Two air lines of one cylinder must change here from fixed tubes to moving ones. The fixed tubes arrive horizontally from the front; the moving ones hang straight down. The two lines must stay separate at up to 0.7 MPa.

The part is held on the vertical front edge of a 25 mm thick plate. Measure from the plate's top, in the middle of the place: there are two M4 threads, 9 deep, at ±5 mm across and 6 mm down. The edge is flat from 8.5 mm left of the datum to 11 mm right of it, and then comes forward on the right. Without its fittings, the part may reach 70 mm down from the datum and 40 mm forward.

All four tubes use push-in fittings with an M5 thread 4 mm long and a 10 mm hexagon, 11.6 mm over corners. The air is filtered, the hall dry. We build 12 machines a year, with one of these in each.

Each line needs a right-angle turn between two threaded ports. Two drillings that meet make that turn, and as both mouths are ports, nothing has to be plugged. So this is a solid block of 6061 aluminium, 20 wide, 55 high and 28 deep, milled, drilled in a jig and anodised.

The front ports lie 17 and 40 mm below the top. The lower ports lie 6 and 18 mm out from the plate, so the 11.6 mm hexagons pass each other. The upper front port goes deep to meet the inner lower one; the lower front port stops short, with about 7 mm of metal between the two lines.

The ways are Ø4.2, the M5 tapping size, so one drill makes way and thread core. The front drillings run 2.5 mm past the other's axis, which opens the full bore.

Two Ø4.5 holes take long screws through the block into the plate.

The part in build123d (millimetres):

```python
"""Port block. Two drilled ways lead from the fixed tubes at its front to the cylinder's moving tubes underneath.
The origin is the brief's datum, with +X to the right, +Y up and +Z forward from the plate: UP here points forward, and SOUTH down."""

from build123d import *

UP = (0, 0, 1)
SOUTH = (0, -1, 0)
PITCH = {3: 0.5, 4: 0.7, 5: 0.8, 6: 1, 8: 1.25, 10: 1.5, 16: 2}
CLEARANCE = {3: 3.4, 4: 4.5, 5: 5.5, 6: 6.6, 8: 9, 10: 11}


def grid(xs, ys):
    return [(x, y) for x in xs for y in ys]


def both(size):
    return (-size, size)


def level(points, z):
    return [(x, y, z) for x, y in points]


PORT_BLOCK = (20, 55, 28)
PORT_BLOCK_BOLTS = grid(both(5), [-6])
PORT_WAYS = ((-17, 6), (-40, 18))
PORT_TAP = 5.5


def facing(origin, way, along=None):
    """A place whose +Z points along way."""
    return Plane(origin, x_dir=along, z_dir=way).location


def block(xs, ys, zs, mode=Mode.ADD):
    with Locations((sum(xs) / 2, sum(ys) / 2, sum(zs) / 2)):
        Box(abs(xs[1] - xs[0]), abs(ys[1] - ys[0]), abs(zs[1] - zs[0]), mode=mode)


def holes(points, way, d, depth):
    """Holes into a face that looks along way."""
    if points:
        with Locations(*[facing(p, way) for p in points]):
            Cylinder(d / 2, depth, align=(Align.CENTER, Align.CENTER, Align.MAX), mode=Mode.SUBTRACT)


def air_ports(points, way, depth=PORT_TAP + 2):
    """M5 ports, drilled on to a depth."""
    holes(points, way, 5, PORT_TAP)
    holes(points, way, 5 - PITCH[5], depth)


def port_block_ways():
    _, height, depth = PORT_BLOCK
    return [port for y, z in PORT_WAYS for port in (((0, y, depth), UP, depth - z + 2.5), ((0, -height, z), SOUTH, height + y))]


width, height, depth = PORT_BLOCK
with BuildPart() as ports:
    block(both(width / 2), (-height, 0), (0, depth))
    holes(level(PORT_BLOCK_BOLTS, depth), UP, CLEARANCE[4], depth)
    for at, way, reach in port_block_ways():
        air_ports([at], way, reach)

result = ports.part
```
